Air at up to 6.5 bar crosses the flat joint between a gripper's housing and its cap in two places, and one seal must keep both ways and the cylinder tight. The cap has a groove 1.15 mm deep, 33.6 to 40.8 mm in diameter, with 9 mm round pockets centred at 280° and 322° on a 41 mm circle; 2 mm channels come down from the housing on that circle at 282° and 322°, the first into a 4.2 mm wide notch that crosses the groove at 280°, the second onto a 2.5 mm hole in the pocket's floor. The air is filtered and may carry some oil, the faces close metal to metal, and 1,000 seals are needed a year.

The groove fixes the closed height at 1.15 mm, so thickness sets the squeeze. Sheet of 1.5 mm gives 23%. If the sheet varies by 0.2 mm, the squeeze stays between about 12 and 32%. NBR stands oily air.

Rubber keeps its volume, so the seal must not fill the groove. A ring of 34 to 38.4 mm with 8 mm ears leaves about a fifth of the space free.

Each ear has a 4 mm hole in its middle. The ear at 322° is squeezed all over and its hole closes in, so it starts at twice the channel's width. Both holes still leave 1.5 mm of rubber toward the cylinder. Inside corners where ears meet ring have a 1 mm radius.

The seal also drops into the groove upside down. Over the notch a 3 mm hole at 282° would do, but turned over it would lie at 320° in the ear that is squeezed all over, 0.7 mm off the channel at 322°, and rubber would cover part of that channel even before the hole closes in. So the two holes are alike and lie at 280° and 322°. The channel at 282° reaches 1.7 mm from the middle of its ear and stays within the 2 mm radius, and either side may face up.

I cut it by laser from flat sheet. At this volume that needs no tool, and the narrow webs round the holes are not pushed aside by a blade.

CAD program (build123d, mm):

```python
"""Gasket."""

import math
from build123d import *

DIRECT_PCD, DIRECT_OPEN_ANGLE, DIRECT_CLOSE_ANGLE = 41, 278, 322
OPEN_CHANNEL_ANGLE = 282
NOTCH_ANGLE = (DIRECT_OPEN_ANGLE + OPEN_CHANNEL_ANGLE) / 2
GASKET_T = 1.5
GASKET_ID, GASKET_OD, GASKET_EAR_D = 34, 38.4, 8
GASKET_AIR_D = 4  # in the middle of both ears, so that either side may face up; the closing one has no notch under it, and narrows as its ear is squeezed
GASKET_EAR_ANGLES, GASKET_CORNER = (NOTCH_ANGLE, DIRECT_CLOSE_ANGLE), 1


def polar(r, angle, aside=0):
    """The point r out along that angle, and so far to its left."""
    c, s = math.cos(math.radians(angle)), math.sin(math.radians(angle))
    return r * c - aside * s, r * s + aside * c


def on_circle(pcd, angles, z=0):
    return [(*polar(pcd / 2, angle), z) for angle in angles]


def gasket_outline(inner_d, outer_d, ear_d):
    """A ring with an ear round each air way."""
    with BuildSketch(mode=Mode.PRIVATE) as outline:
        Circle(outer_d / 2)
        with Locations(*on_circle(DIRECT_PCD, GASKET_EAR_ANGLES)):
            Circle(ear_d / 2)
        fillet([v for v in outline.vertices() if v.Y < -1 and abs(Vector(v).length - outer_d / 2) < 0.001], GASKET_CORNER)
        Circle(inner_d / 2, mode=Mode.SUBTRACT)
    return outline.sketch


with BuildPart() as gasket:
    with BuildSketch():
        add(gasket_outline(GASKET_ID, GASKET_OD, GASKET_EAR_D))
        with Locations(*on_circle(DIRECT_PCD, GASKET_EAR_ANGLES)):
            Circle(GASKET_AIR_D / 2, mode=Mode.SUBTRACT)
    extrude(amount=GASKET_T)

result = gasket.part
```
